We need the middle section of the fin field on a 95 W server cooler; it gives off about 70 W.

Datum is the centre of the base plate's top face, x along the air flow, y across. The plate is nickel-plated aluminium, 95 mm long. The section fills y = −30.55 to +30.55 mm and needs a heat-conducting joint to the plate, made below 200 °C.

Shorter fin sections, 20.8 mm high, adjoin it on both sides. The one at −y offers four tongues, 1 mm wide and 0.4 mm thick, at x = ±27 mm, lying 0.2 to 0.6 mm inside the top and bottom edges. They are to be clinched behind this section's first fin, reaching 1.7 mm in from those edges. The one at +y has matching openings, 1.2 mm wide and 1.1 mm high.

Air passes at about 4 m/s, and at least 70% of the front must stay open. The section must hold together before it is joined to the plate. Technicians lift the cooler by its ends. Yearly need: 50,000.

Thin sheet gives the most area for the front it blocks. I use 26 fins of 0.4 mm aluminium 1050 at a pitch of 2.35 mm, which fills the 61.1 mm exactly. Channels of 1.95 mm leave about 77% of the front open, tongues counted. The fins are 94 mm long, 0.5 mm inside the plate at each end, and have 0.10 m² of face.

A progressive die cuts, folds and locks them, which suits 1.3 million fins a year. Each foot is folded by one pitch, so it spaces the next fin and covers the plate for soldering; nickel plating lets the solder wet. The foot is parted by two 3 mm gaps.

Two 6 mm top flanges hold the pitch above, with 0.6 mm notches so that the folds do not tear. The neighbours' tongue pattern is repeated on every fin: windows 1.2 x 1.1 mm, with tongues that lap the next fin by 0.6 mm. The upper corners have a 2.5 mm radius, since hands grip there.

The part in CadQuery (millimetres):

```python
"""Long fins. Here y is up from the plate's top face, z runs along the brief's +y from
the first fin's face at y = -30.55, and x points to the brief's -x."""

import cadquery as cq

FIN_T, FIN_H, PITCH = 0.4, 20.8, 2.35
LONG_L = 94
FIN_R = 2.5                                           # upper corners
LONG_COUNT = 26
FOOT_GAP, GAP_H = (11, 14), 0.2                       # the foot is parted here, on both sides
FOLD_R, RELIEF = 0.2, 0.6                             # the top flanges' fold, and the notches beside it
LOCK_X, LOCK_W = 27, 6
WINDOW_W, WINDOW_H, WINDOW_L = 1.2, 1.1, 1.5          # across, into the fin, along the flange
TONGUE_W, TONGUE_SINK = 1, 0.2                        # its root is pressed half through the flange
HOOK = 0.6                                            # its end laps the fin beyond the window
ON_EDGE = (True, False, False)


def both_sides(span, y, height, depth):
    """Two bars that stand on y, one on a span along x and one on its mirror image."""
    a, b = span
    return (
        cq.Workplane(origin=(0, y + height / 2, 0))
        .rarray(a + b, 1, 2, 1)
        .rect(b - a, height)
        .extrude(depth)
    )


def around_lock(width):
    return LOCK_X - width / 2, LOCK_X + width / 2


FLANGE, WINDOW = around_lock(LOCK_W), around_lock(WINDOW_W)


def folded_fin():
    """A fin whose foot and top flanges reach the next one."""
    fin = (
        cq.Workplane()
        .box(LONG_L, FIN_H, FIN_T, centered=ON_EDGE)
        .edges("|Z and >Y")
        .fillet(FIN_R)
        .cut(both_sides(FOOT_GAP, 0, GAP_H, FIN_T))
    )
    a, b = FLANGE
    for relief in ((a - RELIEF, a), (b, b + RELIEF)):
        fin = fin.cut(both_sides(relief, FIN_H - RELIEF, RELIEF, FIN_T))
    return (
        fin
        .union(cq.Workplane().box(2 * FOOT_GAP[0], FIN_T, PITCH, centered=ON_EDGE))
        .union(both_sides((FOOT_GAP[1], LONG_L / 2), 0, FIN_T, PITCH))
        .union(both_sides(FLANGE, FIN_H - FIN_T, FIN_T, PITCH))
        .edges("|X and <Z")
        .edges(">Y")
        .filter(lambda edge: round(edge.Length(), 3) == LOCK_W)
        .fillet(FOLD_R)
    )


def tongues():
    """A fin's four tongues, from the tips of its foot and flanges round the back of the next fin."""
    reach = WINDOW_H + HOOK - TONGUE_SINK
    root = cq.Workplane(origin=(LOCK_X, TONGUE_SINK, WINDOW_L)).box(
        WINDOW_W, FIN_T, PITCH - WINDOW_L, centered=ON_EDGE
    )
    return (
        cq.Workplane("YZ", origin=(LOCK_X, TONGUE_SINK, PITCH))
        .polyline([
            (0, 0), (FIN_T, 0), (FIN_T, FIN_T),
            (reach, FIN_T), (reach, 2 * FIN_T), (0, 2 * FIN_T),
        ])
        .close()
        .extrude(TONGUE_W / 2, both=True)
        .edges("|X and <Y and >Z")
        .fillet(1.5 * FIN_T)
        .union(root)
        .mirror("XZ", (0, FIN_H / 2, 0), union=True)
        .mirror("YZ", (0, 0, 0), union=True)
    )


def locked_fin():
    fin = folded_fin()
    for y in (0, FIN_H - WINDOW_H):
        fin = fin.cut(both_sides(WINDOW, y, WINDOW_H, PITCH))
    return fin.union(tongues())


fin = locked_fin()
others = [fin.val().moved(cq.Location((0, 0, i * PITCH))) for i in range(1, LONG_COUNT)]

result = fin.union(cq.Workplane().newObject(others))
```
